- Job: keep a gas cylinder from sliding about on the floor of a grill's wheeled cabinet. The floor carries the weight.
- Datum: centre of the cylinder's foot, on the floor; y to the rear.
- Cylinder: 17 kg full. Its foot is a ring 200 mm across; some are only 180. The body overhangs the ring, with its underside 30 mm above the floor.
- The user frees and secures the cylinder by hand from the front.
- Two uprights stand on the floor, inner faces at x = ±125, with M5 screw holes at y = ±70, 13 mm up.
- Load: cart tilted 15 degrees, so 17 x 9.81 x sin 15° = 43 N sideways.
- Outdoors, damp, with no repainting.
- 2,000 a year.

The holder has to grip a ring in the 30 mm under the cylinder's body, so it is a low square pan, 250 x 250 mm, with its top 26 mm above the floor. That leaves 4 mm under the body.

A 210 mm hole takes the foot. Its centre lies 5 mm forward, so its rear edge is at y = 100, where a 200 mm foot touches it. An M6 thumb screw through the front flange pushes the foot against that edge and also reaches the 180 mm ring. Its 6.2 mm hole sits 15 mm above the floor, and a nut is welded over it.

The pan is 2 mm stainless 304, laser-cut and folded. The 43 N load is small; the gauge gives the clamp screw's flange a firm seat. The flanges are 24 mm deep and stop 2 mm above the floor, so the pan hangs on its four M5 side screws and doesn't rock on the floor.

The model, in CadQuery:

```python
"""Cylinder holder. The origin is above the centre of the cylinder's foot, level with the holder's top, 26 mm above the floor."""

import cadquery as cq

PLATE = 2  # gauge; every inside bend radius equals its gauge
RELIEF = 2.5  # corner reliefs, in gauges from the outer faces
BOLT_HOLE = 5.5
PIN_HOLE = 6.2
HANDS = (-1, 1)  # the two sides of a centre line
HOLDER = 250
HOLDER_H = 26
HOLDER_OPENING = 210
CLAMP_Z = 15
FOOT_D = 200
LOW = (True, True, False)
HOLDER_SCREW_Y = 70


def channel(length, width, depth, t):
    """A panel along x, its outer face on z = 0, with two flanges turned down."""
    base = cq.Workplane("XY", origin=(0, 0, -depth))
    bent = length - 2 * RELIEF * t
    inside = base.box(bent, width - 2 * t, depth - t, centered=LOW).edges("|X and >Z").fillet(t)
    flanges = base.pushPoints([(0, h * (width - t) / 2) for h in HANDS]).box(
        length - 2 * t - 0.4, t, depth - RELIEF * t, centered=LOW
    )
    return (
        base.box(bent, width, depth, centered=LOW)
        .edges("|X and >Z")
        .fillet(2 * t)
        .cut(inside)
        .union(flanges)
    )


def pan(length, width, depth, t):
    """A panel, its outer face on z = 0, with four flanges turned down that meet at the corners."""
    across = channel(width, length, depth, t).rotate((0, 0, 0), (0, 0, 1), 90)
    return channel(length, width, depth, t).union(across)


# the clamp screw pushes the foot against the rear edge
opening = (
    cq.Workplane("XY")
    .center(0, (FOOT_D - HOLDER_OPENING) / 2)
    .circle(HOLDER_OPENING / 2)
    .extrude(HOLDER_H, both=True)
)
bolt_holes = (
    cq.Workplane("YZ")
    .pushPoints([(e * HOLDER_SCREW_Y, -HOLDER_H / 2) for e in HANDS])
    .circle(BOLT_HOLE / 2)
    .extrude(HOLDER, both=True)
)
clamp_hole = (
    cq.Workplane("XZ")
    .center(0, CLAMP_Z - HOLDER_H)
    .circle(PIN_HOLE / 2)
    .extrude(HOLDER)
)

holder = (
    pan(HOLDER, HOLDER, HOLDER_H - 2, PLATE)
    .cut(opening)
    .cut(bolt_holes)
    .cut(clamp_hole)
)

result = holder
```
